A clear lid closes the front of a tray and swings down about its lower end; this part holds its two hinges and stops it at 118°. The tray's back is z = 0 and its side walls are at x ±68 mm; from y = 33 up they join in a bend of 1.5 mm inside radius. The shut lid's lower band is 126 wide and 7 thick, with its front at z = 31.5; its lower edge is y = 0 and its axis is y = 11, z = 28. Each bought hinge has a 4.5 mm collar on the axis and a tab, 4 wide and 2.5 thick, that runs 16 mm up from it with its outer face at x ±67.8. The tab must resist 0.25 N m with hardly any play. The tray has 3.4 mm holes at x ±14 and ±56, y = 25.75. There is room from y = -1.8 to 61, where the lid widens, but eight sample tubes, 9.4 mm in diameter, hang into it from above and are put in from the front: their axes are at z = 18.5, the outermost at x ±51.5, and the lowest end at y = 36. It is used indoors; 200 a year.

The lid's lower end has to turn inside this part and the tubes hang into it, so most of it is air: two side walls, a back and one bar. It is milled from black acetal, which needs no finish and holds M3 threads; at 200 a year a mould wouldn't pay.

The block is 134 x 60 x 31.5 mm. The opening is 126.6 wide, which leaves 0.3 mm beside the band and walls of 3.7 mm. Below the bar it is cut back to a 3.5 mm wall, so the band's tail, 11.5 mm from the axis at its corner, can swing in. Above the bar it is cut back as far for the tubes, whose lowest ends stay 3.7 mm clear of the bar.

The bar runs from y = 19.25 to 32.25. Its lower face is placed where the tail's corner arrives at 118°. It also takes the four screws from the tray.

Collars pass through 4.6 mm holes. Each tab lies in a slot 4.15 mm wide, cut from the side with a 20 mm disc cutter, and the tray's wall shuts it in. At 16 mm, 0.25 N m presses with about 16 N.

The part in CadQuery (millimetres):

```python
"""Hinge block."""

import math
import cadquery as cq

CASSETTE_DEPTH = 33
CASSETTE_WIDTH = 139
TRAY_T = 1.5
TRAY_FACE = CASSETTE_DEPTH - TRAY_T
HOLDER_PLAY = 0.5
CHEEK_FACE = CASSETTE_WIDTH / 2 - TRAY_T
LID_WIDTH, LID_NECK = 134, 126
BAND_T = 7
BLACK_FROM = 57
HINGE_HEIGHT, LID_SWING = 68, 118  # the open lid lies on the bench
HINGE_D = 4.5
HINGE_TAB, HINGE_TAB_WIDTH, HINGE_TAB_T, TAB_PLAY, KEYSEAT_D = 16, 4, 2.5, 0.15, 20  # each one's tab lies in a keyseat, shut in by the cheek
HINGE_END = CHEEK_FACE - 0.2
KEYSEAT_FLOOR = HINGE_END - HINGE_TAB_T
KEYSEAT_FROM, KEYSEAT_TO = HINGE_HEIGHT - HINGE_TAB_WIDTH / 2, HINGE_HEIGHT + HINGE_TAB + HINGE_TAB_WIDTH / 2
HINGE_BLOCK_TO, HINGE_PLAY = 117, 0.3
HINGE_BACK_T, STOP_BAR_HEIGHT = 3.5, 13
STOP_BAR_FROM = HINGE_HEIGHT + BAND_T / 2 * math.sin(math.radians(LID_SWING)) - (HINGE_HEIGHT - BLACK_FROM) * math.cos(math.radians(LID_SWING))
STOP_BAR_MIDDLE = STOP_BAR_FROM + STOP_BAR_HEIGHT / 2
HINGE_SCREWS = [(x, STOP_BAR_MIDDLE) for x in (-56, -14, 14, 56)]
PITCH = {2.5: 0.45, 3: 0.5, 4: 0.7, 5: 0.8, 6: 1, 8: 1.25}
LEAD_IN = 0.5
TRAY_THREAD = 7.5
INSIDE_CORNER = {3: 1.6, 4: 2.1, 6: 3.2, 10: 5.2}  # radius, by the cutter that leaves it
ON_EDGE = (True, False, False)


def above(points, height):
    return [(x, h - height) for x, h in points]


def tapped(points, size, depth):
    """Blind threads up from the back, drilled three pitches deeper."""
    thread = cq.Workplane("XY").pushPoints(points).circle(size / 2).extrude(depth)
    drill = cq.Workplane("XY").pushPoints(points).circle((size - PITCH[size]) / 2).extrude(depth + 3 * PITCH[size])
    return thread.union(drill)


length, bar = HINGE_BLOCK_TO - BLACK_FROM, STOP_BAR_FROM - BLACK_FROM
opening = LID_NECK + 2 * HINGE_PLAY

block = (
    cq.Workplane("XY")
    .box(LID_WIDTH, length, TRAY_FACE, centered=ON_EDGE)
    .faces("<Z").edges("|Y").chamfer(LEAD_IN)
)

neck = (
    cq.Workplane("XY", origin=(0, 0, TRAY_FACE - BAND_T - HOLDER_PLAY))
    .box(opening, length, BAND_T + HOLDER_PLAY, centered=ON_EDGE)
)
pocket = (
    cq.Workplane("XY", origin=(0, bar + STOP_BAR_HEIGHT, HINGE_BACK_T))
    .box(opening, length, TRAY_FACE, centered=ON_EDGE)
    .edges("|Z").fillet(INSIDE_CORNER[10])
)
# the lid's tail swings in here, and stops under the bar
tail = (
    cq.Workplane("XY", origin=(0, 0, HINGE_BACK_T))
    .box(opening, bar, 2 * TRAY_FACE, centered=ON_EDGE)
    .edges("|Y").fillet(INSIDE_CORNER[10])
)
block = block.cut(neck).cut(pocket).cut(tail)

hinge = (
    cq.Workplane("YZ", origin=(0, HINGE_HEIGHT - BLACK_FROM, TRAY_FACE - BAND_T / 2))
    .circle((HINGE_D + 0.1) / 2)
    .extrude(LID_WIDTH / 2, both=True)
)
keyseats = (
    cq.Workplane("XY", origin=(0, 0, TRAY_FACE - BAND_T / 2))
    .pushPoints([(s * (KEYSEAT_FLOOR + KEYSEAT_D / 2), (KEYSEAT_FROM + KEYSEAT_TO) / 2 - BLACK_FROM) for s in (-1, 1)])
    .slot2D(KEYSEAT_TO - KEYSEAT_FROM + KEYSEAT_D, KEYSEAT_D, 90)
    .extrude((HINGE_TAB_WIDTH + TAB_PLAY) / 2, both=True)
)
block = block.cut(hinge).cut(keyseats)

result = block.cut(tapped(above(HINGE_SCREWS, BLACK_FROM), 3, TRAY_THREAD))
```
